Six sprung M3 screws pull a cold plate down towards a warm heat sink, with 250 N each. Each screw needs a part that keeps it from carrying heat between the two, and that also locates the plate sideways. Heights count from the underside of the sink's base, which is 4 mm thick and has a 6 mm hole. The plate starts at 7.5 mm and has a hole 6.2 mm wide and 2.5 deep. Below the base, a 10 mm counterbore gives room for this part, a 9 mm washer, springs and the screw's head. A knock of 100 N on the plate is shared by all six, though play may leave it to two. The sink runs at about 50 °C and may peak at 81 °C. Yearly need: 3,600.

Heat must not pass but 250 N must, which suits a polyamide bush turned from cast PA6 rod. A 9 mm flange, 1.5 thick, keeps the washer off the sink. It bears on 35 mm² round the hole, so the pressure is 250 / 35 = 7 MPa. Polyamide creeps a little at that load when warm, and the springs follow it.

The shank is 6.1 mm, a 0.1 mm press fit in the sink, with a 0.4 mm chamfer to start it. It is 9.5 mm long: 4 through the base, 3.5 across the gap and 2 into the plate, where it stops 0.5 short of the hole's end.

A 3.2 mm bore clears the screw and leaves a wall of 1.45 mm. If two sleeves take the whole knock, each bends with 50 N × 4.5 mm, which gives 11 MPa.

The part in CadQuery (millimetres):

```python
"""Sleeve."""

import cadquery as cq

PELTIER = (20, 20, 3.5)
SLEEVE_D, SLEEVE_BORE, SLEEVE_FLANGE_D, SLEEVE_FLANGE_T, SLEEVE_LEAD = 6.1, 3.2, 9, 1.5, 0.4
DOWEL_L = 2
SINK_BASE = 4
SLEEVE_L = SINK_BASE + PELTIER[2] + DOWEL_L

sleeve = (
    cq.Workplane("XY", origin=(0, 0, -SLEEVE_FLANGE_T))
    .circle(SLEEVE_FLANGE_D / 2)
    .extrude(SLEEVE_FLANGE_T)
    .faces(">Z")
    .workplane()
    .circle(SLEEVE_D / 2)
    .extrude(SLEEVE_L)
    .faces(">Z")
    .edges()
    .chamfer(SLEEVE_LEAD)
    .faces(">Z")
    .workplane()
    .hole(SLEEVE_BORE)
)

result = sleeve
```
